Joins a small motor's shaft to two push-on rotor parts of a toy. Datum: the motor's front face, z up (mm).

- Shaft: 2.0, knurled to 2.04 between z 9.4 and 14.4, ends at z 15. A cover on the motor reaches z 3.2.
- Wheel: stands on a shoulder at z 13.8. Its hub is 9 high, with a bore of 4.0 at the top that widens downward 1.26° a side, and a flat on +y, 1.6 from the axis at the top. A springy tongue on -y has a 0.35 barb at the hub's top.
- Weight: sits from z 26.5 to 36, on a slimmer bore, 3.3 at its top and widening downward 1.24° a side, with a deeper flat on +y, 0.8 from the axis at the top.
- A child pushes both on; neither may fly off.
- Load: 1.15 N sideways at z 31, turning at 49 to 63 Hz; 2.1 mN m at stall.
- 20,000 a year, pressed on the shaft in the factory.

Nylon (PA6) suits a part that must grip a knurled shaft and also have springy prongs. It is moulded with the halves parting along the axis, and a slide forms the shaft's bore.

The bore is 1.96 mm and takes 6 mm of the shaft, three diameters, which steadies the overhanging rotor. Round it is a spool 4.8 mm high with 9.8 mm flanges; the upper one is the wheel's shoulder. The neck of 5.4 mm keeps the wall even.

The axle above tapers 0.8° a side, so parts slide on loosely and tighten at the end. A flat drives the wheel, and a notch 1.6 mm high catches its tongue. Higher up the axle is slimmer and its flat deeper. The step between them stops the weight, and the slimmer end lets the barbs pass through the wheel.

A slit 1.2 mm wide and 7.5 mm deep parts the tip into two barbed prongs, which close over the weight.

CAD program (CadQuery, mm):

```python
"""Shaft adapter. Its underside is z = 0, 9 mm above the motor's front face.

Constants that end in _Z are heights over the floor that the toy stands on. The clip is the weight.
"""

import math
import cadquery as cq

AXLE_D = 4
PIN_D = 6.5  # reach of the slit's cut, each way from the axis
HAND_PRESS = 0.03  # interference on the diameter of a fit that the child pushes together; a shoulder and a barb locate each of these
TAPER = 0.8  # of the axle, in degrees a side, so that wheel and weight slide on loosely
BARB, BARB_L, BARB_PLAY = 0.35, 1.8, 0.2  # the axle ends in two barbed prongs
LEAD_IN = 0.3
WALL_DRAFT = 1
SHAFT_OUT = 15
CLAMP_Z = 145
CLAMP_H = 10.5
MOTOR_Z = CLAMP_Z + CLAMP_H
ADAPTER_Z, SPOOL_H, SPOOL_D, SPOOL_NECK_D, SPOOL_FLANGE, SPOOL_CONE = 164.5, 4.8, 9.8, 5.4, 0.9, 0.5
SHAFT_BORE = 1.96  # for the knurled 2 mm shaft
WHEEL_FLAT, CLIP_FLAT = 1.6, 1.15  # the axle's two flats from its axis, before the taper and CLIP_STEP
CLIP_STEP, AXLE_SLIT = 0.15, (1.2, 7.5)  # the axle is thinner in the clip, so that its barbs pass through the wheel
HUB_Z = ADAPTER_Z + SPOOL_H
HUB_H = 9
NOTCH_L, NOTCH_PLAY = 1.6, 0.1
CLIP_Z = 182
CLIP_H = 9.5


def lean(height, degrees):
    return height * math.tan(math.radians(degrees))


def turned(*outline):
    """A solid of revolution about z from (radius, z) corners."""
    return cq.Workplane("XZ").polyline(list(dict.fromkeys(outline))).close().revolve(360, (0, 0, 0), (0, 1, 0))


def barbs(r, ramp=0):
    """Two barbs, toward -x and +x, for a bore of radius r that ends at z = 0. Pressed together they just pass it; with a ramp a pull undoes them."""
    head = turned((0, 0), (r - ramp, 0), (r, ramp), (r, 2 * BARB), (r - BARB - 0.15, BARB_L), (0, BARB_L))
    return head.translate((-BARB, 0, 0)).union(head.translate((BARB, 0, 0)))


def slit(width, depth):
    """It parts a pin that ends at z = 0 into two prongs, and widens both ways from y = 0."""
    return (
        cq.Workplane("XZ")
        .slot2D(2 * depth, width, 90)
        .extrude(PIN_D, taper=-WALL_DRAFT)
        .mirror("XZ", union=True)
    )


def axle_outline(flat, z, grow=0):
    """The rotor's tapered axle at height z over the floor, with its flat on the +y side."""
    grow += lean(HUB_Z + HUB_H - z, TAPER)
    r, y = AXLE_D / 2 + grow, flat + grow
    x, angle = math.sqrt(r**2 - y**2), math.asin(y / r)
    return (
        cq.Workplane(origin=(0, 0, z - ADAPTER_Z))
        .moveTo(r, 0)
        .threePointArc((r * math.cos(angle / 2), r * math.sin(angle / 2)), (x, y))
        .lineTo(-x, y)
        .threePointArc((0, -r), (r, 0))
        .close()
        .val()
    )


def shaft_bore():
    r, depth = SHAFT_BORE / 2, MOTOR_Z + SHAFT_OUT - ADAPTER_Z
    return turned((0, 0), (r + LEAD_IN, 0), (r, LEAD_IN), (r, depth), (0, depth))


flange, neck, catch = SPOOL_D / 2, SPOOL_NECK_D / 2, CLIP_Z + CLIP_H + BARB_PLAY
narrowing = lean(catch - HUB_Z - HUB_H, TAPER) + CLIP_STEP + HAND_PRESS / 2  # of the clip's bore at its top
tip = barbs(AXLE_D / 2 - narrowing).cut(
    cq.Workplane(origin=(0, CLIP_FLAT - narrowing, -1)).box(2 * AXLE_D, AXLE_D, BARB_L + 2, centered=(True, False, False))
)

spool = turned((0, 0), (flange, 0), (flange, SPOOL_FLANGE), (neck, SPOOL_FLANGE + SPOOL_CONE), (neck, SPOOL_H - SPOOL_FLANGE - SPOOL_CONE),
               (flange, SPOOL_H - SPOOL_FLANGE), (flange, SPOOL_H), (0, SPOOL_H))
wheel_seat = cq.Solid.makeLoft([axle_outline(WHEEL_FLAT, HUB_Z), axle_outline(WHEEL_FLAT, CLIP_Z)], True)
# the deeper flat leaves a step that stops the clip
clip_seat = cq.Solid.makeLoft([axle_outline(CLIP_FLAT, CLIP_Z, -CLIP_STEP), axle_outline(CLIP_FLAT, catch, -CLIP_STEP)], True)
# the notch for the hub's tongue
notch = cq.Workplane(
    origin=(0, BARB + NOTCH_PLAY / 2 - AXLE_D / 2 - AXLE_D, SPOOL_H + HUB_H + NOTCH_PLAY - NOTCH_L)
).box(AXLE_D, AXLE_D, NOTCH_L, centered=(True, False, False))

result = (
    spool
    .union(cq.Workplane(obj=wheel_seat))
    .union(cq.Workplane(obj=clip_seat))
    .union(tip.translate((0, 0, catch - ADAPTER_Z)))
    .cut(slit(*AXLE_SLIT).translate((0, 0, catch + BARB_L - ADAPTER_Z)))
    .cut(notch)
    .cut(shaft_bore())
)
```
